- Lifts the left end of a printer's gantry. Datum: lead-screw axis at rod level; x toward the head, y rearward, z up.
- Head rods: 8 mm, along x, y = ±41, z = 0, ending at x = −12.
- Uprights: 8 mm, x = −22, y = ±41; ball bushes 15 x 24.
- Screw nut: flange on top, barrel 13.4, two M3 screws 23 apart; 120 N.
- Motor: 42.3 square, standing on a corner, axis x = −43, z = 0, face y = 8, shaft rearward with 16 mm pulley fitted; pilot 22, M3 on 31 square.
- Belt: 6 wide, y = 24.5, within z = ±8; 40 N.
- Home switch: 2.2 mm screws at x = 6.8, z = ±3.25, on a face at y = 54.
- A 7 mm loom is tied near (−46, 44, −14).
- Head stops at x = 13.6 behind y = 14, at 20 ahead of it.
- Overhead: z = 29 at the front upright, 46 at the rear.
- 1,500 yearly.

Tilt is the main worry, since each upright gets only one short bush. I put the front bush low, its top at z = 13, and the rear one high, its top at z = 40. Their centres are then 27 mm apart in height, and that arm resists tilting. Both fit under the frame at the top of travel.

The part is PETG, because it carries a warm motor and pressed bushes. It prints upright, so the seats are round, and both are reamed to 14.95 mm in one jig.

The motor bolts to a 4 mm plate. Its 22.3 mm pilot hole is open to one side, so the motor slides in with its pulley on. Three screws hold it; the fourth hole would lie below the part's base at z = −17. The belt passes through a channel 9 mm wide and 18 mm high. Set screws in trapped nuts lock the head rods in sockets 24 to 25 mm deep.

CAD program (FreeCAD, mm):

```python
"""Left gantry end. Here x = 0 lies midway between the printer's two lead screws, so this end's screw axis, the brief's datum, is at x = -138; y and z are the brief's."""

import math
import FreeCAD as App
import Part
from FreeCAD import Vector

X, Y, Z = Vector(1, 0, 0), Vector(0, 1, 0), Vector(0, 0, 1)
SIDES = (-1, 1)
ROD_D = 8
SHORT_ROD = 300
LYING_SOCKET_D = ROD_D + 0.3
ROD_PASS = 10  # where a rod runs free through a print
LEAD_IN = 0.5
BRIDGE_STEP = 0.2  # one printed layer
COLUMN_X = 160
COLUMN_Y = 41
ROD_END = SHORT_ROD / 2
SCREW_X = 138
TRAVEL = 200
OVERTRAVEL = 1.6  # of head and bed, from each end of the travel to the frame
M3_PASS = 3.3
NUT_FLATS, NUT_THICK, LOCK_NUT_THICK = 5.5, 2.4, 4
TRAP_FLATS, TRAP_GRIP, TRAP_PLAY = 5.8, NUT_FLATS - 0.08, 0.3  # a slot narrows to a seat that pinches its nut
SET_SCREW = 6
TAPPING_PILOT = 1.8
MOTOR_SIDE = 42.3
MOTOR_PITCH = 31
PILOT_D = 22
MOTOR_WALL = 4
PILOT_BORE = PILOT_D + 0.3
MOTOR_HOLES = [(a * MOTOR_PITCH / 2, b * MOTOR_PITCH / 2) for a in SIDES for b in SIDES]
BUSH_D = 15
BUSH_LENGTH = 24
BUSH_PRESS = BUSH_D - 0.05
PULLEY_HUB = 7
PULLEY_FACE = 7
PULLEY_FLANGE = 1
PULLEY_LIFT = MOTOR_WALL + 1
BELT_LIFT = PULLEY_LIFT + PULLEY_HUB + PULLEY_FLANGE + PULLEY_FACE / 2
SMALL_LOOM_D = 7
EYE_SLIT = 0.65  # of a loom's diameter
END_INNER, END_OUTER, END_BOTTOM = 126, 172, -17
BOSS_TOP, SEAT_TOP, TOWER_TOP = 13, 20, 40
MID_OUTER, MID_FRONT, TOWER_FRONT, TOWER_BACK = 154, -27, 30, 54
BUSH_MOUTHS = ((-COLUMN_Y, BOSS_TOP), (COLUMN_Y, TOWER_TOP))
X_MOTOR_X = -181
X_MOTOR_Y = 8
X_BELT_Y = X_MOTOR_Y + BELT_LIFT
Z_NUT_RADIUS, Z_NUT_ANGLE, Z_NUT_FLANGE, Z_NUT_BORE = 11.5, -35, 3.5, 14
SHELF_TOP, LOOM_EYE, LOOM_EYE_TILT = -11, (-184, 44, -14), 30
SWITCH_THICK = 5.8
SWITCH_PITCH = 6.5
SWITCH_PRESSED = 6.8  # the lever's tip above the holes at home; it trips within 1.5 of that
CHEEK_X = END_INNER - TRAVEL / 2 - OVERTRAVEL


def block(x0, x1, y0, y1, z0, z1):
    return Part.makeBox(x1 - x0, y1 - y0, z1 - z0, Vector(x0, y0, z0))


def bore(at, way, d, depth):
    return Part.makeCylinder(d / 2, depth, Vector(*at), way)


def prism(along, outline, start, end):
    """An outline extruded along "x" (points are y, z), "y" (x, z) or "z" (x, y)."""
    if along == "x":
        points, way = [Vector(start, a, b) for a, b in outline], X
    elif along == "y":
        points, way = [Vector(a, start, b) for a, b in outline], Y
    else:
        points, way = [Vector(a, b, start) for a, b in outline], Z
    return Part.Face(Part.makePolygon(points + points[:1])).extrude(way * (end - start))


def arched(place, arc, outline, length):
    """An arc closed by straight lines, extruded along the z of its place."""
    arc = [Vector(a, b, 0) for a, b in arc]
    lines = Part.makePolygon([arc[2], *[Vector(a, b, 0) for a, b in outline], arc[0]])
    wire = Part.Wire([Part.Arc(*arc).toShape(), *lines.Edges])
    return Part.Face(wire).extrude(Vector(0, 0, length)).transformed(place.toMatrix())


def rod_socket(at, depth):
    """A lying socket for a rod, with a pitched roof that prints without support."""
    place = App.Placement(Vector(*at), App.Rotation(Y, -90))  # its z runs along -X, its x points up
    r = LYING_SOCKET_D / 2
    shoulder, ridge = r * math.sqrt(0.5), ROD_D / 2 + 0.6
    side = 2 * shoulder - ridge
    socket = arched(place, [(shoulder, shoulder), (-r, 0), (shoulder, -shoulder)], [(ridge, -side), (ridge, side)], depth)
    # the cone's seam lies in the open roof, between its slope and its ridge
    mouth = Part.makeCone(r + LEAD_IN, r, LEAD_IN).rotated(Vector(0, 0, 0), Z, 13)
    return [socket, mouth.transformed(place.toMatrix())]


def bush_seat(x, y, top, past=ROD_PASS):
    """The seat that a bush is pressed into, down to a cone."""
    r, floor, drop = BUSH_PRESS / 2, top - BUSH_LENGTH, (BUSH_PRESS - past) / 2
    return [
        Part.makeCylinder(r, BUSH_LENGTH, Vector(x, y, floor)),
        Part.makeCone(r, r + LEAD_IN, LEAD_IN, Vector(x, y, top - LEAD_IN)),
        Part.makeCone(past / 2, r, drop, Vector(x, y, floor - drop)),
    ]


def loom_eye(place, d, length):
    """A way for a loom, slit toward its y: the loom is pressed in sideways with its plugs on."""
    r, slit = (d + 0.4) / 2, EYE_SLIT * d / 2
    y = math.sqrt(r ** 2 - slit ** 2)
    return arched(place, [(-slit, y), (0, -r), (slit, y)], [(slit, 12), (-slit, 12)], length)


def hexagon(at, flats, length, turn=0):
    r = flats / math.sqrt(3)
    angles = [math.radians(turn + 60 * i) for i in range(6)]
    return prism("z", [(at[0] + r * math.cos(a), at[1] + r * math.sin(a)) for a in angles], at[2], at[2] + length)


def both(half):
    """A half outline and its mirror image across the first coordinate's zero."""
    return [*half, *[(-a, b) for a, b in reversed(half)]]


def bridges(at, width, span):
    """Two steps, a slot and then a square, by which the printer bridges a recess that a screw's hole leaves."""
    x, y, z = at
    r = M3_PASS / 2
    # the round hole above touches the square at the middle of each side
    square = [(r, 0), (r, r), (0, r), (-r, r), (-r, 0), (-r, -r), (0, -r), (r, -r)]
    return [
        block(x - width / 2, x + width / 2, y - span / 2, y + span / 2, z, z + BRIDGE_STEP),
        prism("z", [(x + a, y + b) for a, b in square], z, z + 2 * BRIDGE_STEP),
    ]


def rod_lock(x, y, reach, sink, nut=2):
    """A set screw in a trapped nut, its tip on a rod."""
    foot = -(ROD_D / 2 + SET_SCREW)
    seat = foot + nut
    roof = seat + NUT_THICK + TRAP_PLAY
    hole = roof + 2 * BRIDGE_STEP
    slot = both([(TRAP_GRIP / 2, 0), (TRAP_GRIP / 2, 1.6), (TRAP_FLATS / 2, 3.2), (TRAP_FLATS / 2, reach)])
    return [
        hexagon((x, y, seat), TRAP_GRIP, roof - seat),
        prism("z", [(x + b, y + a) for a, b in slot], seat, roof),
        *bridges((x, y, roof), M3_PASS, TRAP_GRIP),
        bore((x, y, foot - sink), Z, M3_PASS, sink + nut),
        bore((x, y, hole), Z, M3_PASS, foot + SET_SCREW + 1 - hole),
    ]


def z_nut_bolt(x, y):
    """The hole of a screw through the Z nut's flange, and the pocket for its lock nut, open below."""
    head = SEAT_TOP + Z_NUT_FLANGE
    seat = head - 11.5
    hole = seat + 2 * BRIDGE_STEP
    return [
        hexagon((x, y, seat), TRAP_GRIP, -(LOCK_NUT_THICK + TRAP_PLAY), 90),
        hexagon((x, y, seat - NUT_THICK), TRAP_FLATS, -(SEAT_TOP - END_BOTTOM - NUT_THICK), 90),
        *bridges((x, y, seat), TRAP_GRIP, M3_PASS),
        bore((x, y, hole), Z, M3_PASS, head - hole),
    ]


def across(outline):
    return [(-x, y) for x, y in outline]


def add(part, shape):
    return part.fuse(shape).removeSplitter()


X_MOTOR = App.Placement(Vector(X_MOTOR_X, X_MOTOR_Y, 0), App.Rotation(Vector(-1, 0, -1), Vector(-1, 0, 1), Y, "ZXY"))
GANTRY_EYE = App.Placement(Vector(*LOOM_EYE), App.Rotation(Y, -LOOM_EYE_TILT))

plate = [(-MID_OUTER, END_BOTTOM), (X_MOTOR_X - 13, END_BOTTOM), (X_MOTOR_X - 27, -3), (X_MOTOR_X - 27, 3), (X_MOTOR_X - 3, 27), (X_MOTOR_X + 3, 27), (X_MOTOR_X + 10, SEAT_TOP), (-MID_OUTER, SEAT_TOP)]
shelf = [(-MID_OUTER, X_MOTOR_Y), (X_MOTOR_X - 13, X_MOTOR_Y), (X_MOTOR_X - 13, TOWER_BACK - 6), (X_MOTOR_X - 7, TOWER_BACK), (-END_OUTER, TOWER_BACK), (-END_OUTER, TOWER_FRONT), (-MID_OUTER, TOWER_FRONT)]
end = prism("y", plate, X_MOTOR_Y, X_MOTOR_Y + MOTOR_WALL)
end = add(end, prism("z", shelf, END_BOTTOM, SHELF_TOP))

# What both ends share: front boss, nut seat and rear tower
end = add(end, prism("z", across([(END_INNER - 1, -52), (147, -56), (152, -56), (END_OUTER + 1, -46), (END_OUTER + 1, -35), (166, -29), (MID_OUTER, MID_FRONT), (END_INNER - 1, MID_FRONT)]), END_BOTTOM, BOSS_TOP))
end = add(end, prism("x", [(MID_FRONT, END_BOTTOM), (TOWER_FRONT, END_BOTTOM), (TOWER_FRONT, BOSS_TOP), (TOWER_FRONT - 3, BOSS_TOP), (14, SEAT_TOP), (-15, SEAT_TOP), (MID_FRONT, BOSS_TOP)], -MID_OUTER, -END_INNER))
end = end.cut(prism("z", across([(MID_OUTER, -2), (MID_OUTER - 8, -15), (MID_OUTER - 8, MID_FRONT), (MID_OUTER, MID_FRONT)]), BOSS_TOP, SEAT_TOP))
end = add(end, prism("z", across([(END_INNER, -15), (END_INNER - 4, -11), (END_INNER - 4, 9), (END_INNER, 13)]), END_BOTTOM, SEAT_TOP))
end = add(end, prism("y", across([(END_INNER, END_BOTTOM), (END_OUTER, END_BOTTOM), (END_OUTER, TOWER_TOP - 6), (END_OUTER - 2, TOWER_TOP), (150, TOWER_TOP), (END_INNER, BOSS_TOP)]), TOWER_FRONT, TOWER_BACK))
end = end.cut(prism("y", across([(END_INNER - 5, END_BOTTOM), (END_INNER + 3, END_BOTTOM), (END_INNER - 5, END_BOTTOM + 10)]), -60, 60))
rib = [(TOWER_FRONT, SEAT_TOP - 4.5), (TOWER_FRONT - 2.5, SEAT_TOP - 2), (TOWER_FRONT - 2.5, TOWER_TOP - 1), (TOWER_FRONT - 1.5, TOWER_TOP), (TOWER_FRONT, TOWER_TOP)]
end = add(end, prism("x", rib, -(COLUMN_X + 8), -(COLUMN_X - 2)))

cuts = []
for y, top in BUSH_MOUTHS:
    cuts += bush_seat(-COLUMN_X, y, top)
    cuts.append(bore((-COLUMN_X, y, END_BOTTOM), Z, ROD_PASS, top - END_BOTTOM))
    cuts += rod_socket((-(END_INNER - 1), y, 0), ROD_END - END_INNER + 1)
cuts.append(bore((-SCREW_X, 0, END_BOTTOM), Z, Z_NUT_BORE, SEAT_TOP - END_BOTTOM))
cuts.append(Part.makeCone(Z_NUT_BORE / 2, Z_NUT_BORE / 2 + LEAD_IN, LEAD_IN, Vector(-SCREW_X, 0, SEAT_TOP - LEAD_IN)))
for s in SIDES:
    cuts += rod_lock(-(END_INNER + 10), s * COLUMN_Y, 13, 8)
    angle = math.radians(Z_NUT_ANGLE)
    cuts += z_nut_bolt(-SCREW_X + s * Z_NUT_RADIUS * math.cos(angle), s * Z_NUT_RADIUS * math.sin(angle))

# the motor slides in sideways, with its pulley on
r = PILOT_BORE / 2
cuts.append(arched(X_MOTOR, [(-r, 0), (0, -r), (r, 0)], [(r, MOTOR_SIDE), (-r, MOTOR_SIDE)], MOTOR_WALL))
cuts.append(block(-MID_OUTER, -END_INNER, X_BELT_Y - 4.5, X_BELT_Y + 4.5, -9, 9))  # belt channel
cuts.append(bore((X_MOTOR_X + MOTOR_PITCH / math.sqrt(2), TOWER_FRONT, 0), Y, 6.5, TOWER_BACK - TOWER_FRONT))  # way for the driver
cuts.append(loom_eye(GANTRY_EYE * App.Placement(Vector(0, 0, -7), App.Rotation()), SMALL_LOOM_D, 14))
for x, y in MOTOR_HOLES:
    at = X_MOTOR.multVec(Vector(x, y, MOTOR_WALL))
    if at.z > END_BOTTOM:
        cuts.append(bore(at, -Y, M3_PASS, 8 + 1))
for s in SIDES:
    at = (-TRAVEL / 2 - CHEEK_X - SWITCH_PRESSED, TOWER_BACK + SWITCH_THICK, s * SWITCH_PITCH / 2)
    cuts.append(bore(at, -Y, TAPPING_PILOT, 13 + 0.7))

for tool in cuts:
    end = end.cut(tool)

result = end.removeSplitter()
Part.show(result)
```
